- Lower end of a hand air pump's piston. On the upstroke it carries a floating O-ring and must let air past that ring into the cylinder below.
- Datum: the piston's axis and underside.
- Piston body: acetal, with a 9.6 mm hub that ends at the underside. Around the hub, a step 12 mm across faces down and rests on this part, 2 mm up. The joint is permanent.
- O-ring: 3 mm cord, about 16 mm inside and 22 mm outside when it is in the cylinder.
- Cylinder bore: 22 mm; the part must not rub.
- Load: about 25 N from the ring's friction on the upstroke.
- Each stroke draws in about 45 ml of air.
- One per pump, 100,000 pumps a year; it should not matter which way up it is fitted.

Acetal welds to the acetal body, so I mould a flat washer and spin-weld it to the step. The bore is 9.8 mm, which centres it on the hub with 0.2 mm of play. At 21.5 mm across it clears the cylinder by 0.25 mm a side.

A plain washer would let the ring seal against it and starve the pump. Two notches, 5 mm wide, run in from the rim to 7.4 mm from the axis. That is 0.6 mm inside the ring's inner edge, so air that has come behind the ring can drop through. The welder also drives the disc by these notches.

It is 2 mm thick and the same on both faces, so either side may go up. The gate sits between the weld and the ring's track, where its mark touches neither.

The model, in FreeCAD:

```python
"""Piston disc. The lower disc. Its notches let the air past the ring, and the welder drives it by them."""

import FreeCAD as App
import Part
from FreeCAD import Vector

PISTON_D = 21.5
HUB_D = 9.6
DISC_T = 2
NOTCHES = 2
NOTCH_W = 5
NOTCH_D = 14.8
DISC_PLAY = 0.2


def make_tube(outer_d, bore, length):
    return Part.makeCylinder(outer_d / 2, length).cut(Part.makeCylinder(bore / 2, length))


notch = Part.makeBox(PISTON_D / 2, NOTCH_W, DISC_T, Vector(NOTCH_D / 2, -NOTCH_W / 2, 0))
notches = [
    notch.rotated(Vector(0, 0, 0), Vector(0, 0, 1), i * 360 / NOTCHES)
    for i in range(NOTCHES)
]

disc = make_tube(PISTON_D, HUB_D + DISC_PLAY, DISC_T).cut(notches)

result = disc
Part.show(result)
```
